- Job: close a CF40 vacuum port and carry six sealed electrical pin units.
- Datum: sealing face. Outside 69.9 mm, thickness 12.7 mm.
- Port: six M6 bolts on 58.7 mm. Knife edge 41.9 mm across, 0.65 mm under the face, outer flank 20° to the face. Gasket recess 48.3 mm.
- Gasket: copper, 48.2 x 37 x 2 mm, half its thickness in each flange. Helium must reach its rim for leak tests.
- Pin units: six on a 25.4 mm circle, in line with the bolts. Each has a Kovar tube, 6.96 mm outside with a 0.38 mm wall, which enters from the air side and is welded at its rim, 3.2 mm under the face. A 7.6 mm collar stays outside.
- Loads: 140 N of air pressure; 100 N sideways on a pin, 20 mm behind the flange.
- Bakes at 450 °C, where stainless steel outgrows Kovar by 0.55%. Vacuum to 1e-10 mbar, no trapped gas.
- 300 a year.

The tubes decide the shape. Welded to solid plate, each would take the full 0.55%, or 760 MPa. So a lip 0.5 mm thick and 2.4 mm high stands free in an 11 mm port and flexes with its tube. The weld is on the vacuum side, which leaves the crevice round the tube open to air.

A 7 mm reamed bore runs 9.5 mm through lip and plate and holds the tube square; a 0.4 mm lead-in on the air side helps it enter. The ports keep 1.7 mm of steel between them and stay inside the gasket's 37 mm bore.

The material is 304L, which suits ultra-high vacuum and is much harder than the copper. Face, recess and knife edge are turned from bar in one chucking, so they run true. Holes, ports and grooves follow on the mill. Two leak grooves, 2 mm wide and 1.4 mm deep, lie midway between bolt holes and reach below the gasket's face.

The model, in OpenSCAD:

```openscad
// Flange. The sealing face lies at z = 0 and looks along +z.

$fn = 96;

FLANGE_D = 69.9;
FLANGE_T = 12.7;
FLANGE_CHAMFER = 0.8;
BOLTS = 6;
BOLT_CIRCLE = 58.7;
BOLT_HOLE_D = 6.8;
FIRST_HOLE = 180 / BOLTS;  // degrees from a leak groove
RECESS_D = 48.3;
KNIFE_D = 41.9;
KNIFE_DEPTH = 0.65;
OUTER_FLANK = 20;  // degrees to the face
INNER_FLANK = 30;  // degrees to the axis
FLOOR_DEPTH = 1.2;
TROUGH_R = 0.4;  // between the outer flank and the wall
LEAK_GROOVE_W = 2;
LEAK_GROOVE_DEPTH = 1.4;
KNIFE_H = FLOOR_DEPTH - KNIFE_DEPTH;
INNER_FOOT_D = KNIFE_D - 2 * KNIFE_H * tan(INNER_FLANK);
TROUGH_DEPTH = KNIFE_DEPTH + (RECESS_D - KNIFE_D) / 2 * tan(OUTER_FLANK);  // where the flank meets the wall
PINS = 6;
PIN_CIRCLE = 25.4;
PORT_D = 11;
LIP_DEPTH = 2;  // from the floor of the recess to the weld
LIP_D = 8;
LIP_H = 2.4;
GUIDE_D = 7;  // reamed through lip and plate, holds the sleeve square
LEAD_IN = 0.4;
LIP_TOP = FLOOR_DEPTH + LIP_DEPTH;
eps = 0.01;

module polar(d, count) {
    for (i = [0 : count - 1])
        rotate(FIRST_HOLE + i * 360 / count)
            translate([d / 2, 0, 0])
                children();
}

module blank() {
    r = FLANGE_D / 2;
    c = FLANGE_CHAMFER;
    rotate_extrude($fn = 192)
        polygon([[0, -FLANGE_T], [r - c, -FLANGE_T], [r, -FLANGE_T + c],
                 [r, -c], [r - c, 0], [0, 0]]);
}

// gasket recess and knife edge
module recess() {
    trough_x = RECESS_D / 2 - TROUGH_R;
    trough_z = -TROUGH_DEPTH + TROUGH_R / tan((90 - OUTER_FLANK) / 2);
    steps = 12;
    trough = [for (i = [0 : steps])
        let (a = 270 - OUTER_FLANK + i * (90 + OUTER_FLANK) / steps)
        [trough_x + TROUGH_R * cos(a), trough_z + TROUGH_R * sin(a)]];
    rotate_extrude($fn = 192)
        polygon(concat(
            [[0, eps], [0, -FLOOR_DEPTH], [INNER_FOOT_D / 2, -FLOOR_DEPTH], [KNIFE_D / 2, -KNIFE_DEPTH]],
            trough,
            [[RECESS_D / 2, eps]]));
}

module leak_grooves() {
    for (a = [0, 180])
        rotate(a)
            translate([0, 0, -LEAK_GROOVE_DEPTH])
                linear_extrude(LEAK_GROOVE_DEPTH + eps)
                    hull()
                        for (x = [RECESS_D / 2, FLANGE_D / 2])
                            translate([x, 0])
                                circle(d = LEAK_GROOVE_W);
}

// port around a standing lip
module port() {
    difference() {
        translate([0, 0, -LIP_TOP - LIP_H])
            cylinder(d = PORT_D, h = LIP_TOP + LIP_H + eps);
        translate([0, 0, -LIP_TOP - LIP_H - eps])
            cylinder(d = LIP_D, h = LIP_H + eps);
    }
}

// guide bore with its lead-in at the back of the plate
module guide() {
    r = GUIDE_D / 2;
    top = FLANGE_T - LIP_TOP + eps;
    translate([0, 0, -FLANGE_T])
        rotate_extrude()
            polygon([[0, -eps], [r + LEAD_IN + eps, -eps], [r, LEAD_IN], [r, top], [0, top]]);
}

difference() {
    blank();
    recess();
    leak_grooves();
    polar(BOLT_CIRCLE, BOLTS)
        translate([0, 0, -FLANGE_T - eps])
            cylinder(d = BOLT_HOLE_D, h = FLANGE_T + 2 * eps);
    polar(PIN_CIRCLE, PINS) {
        port();
        guide();
    }
}
```
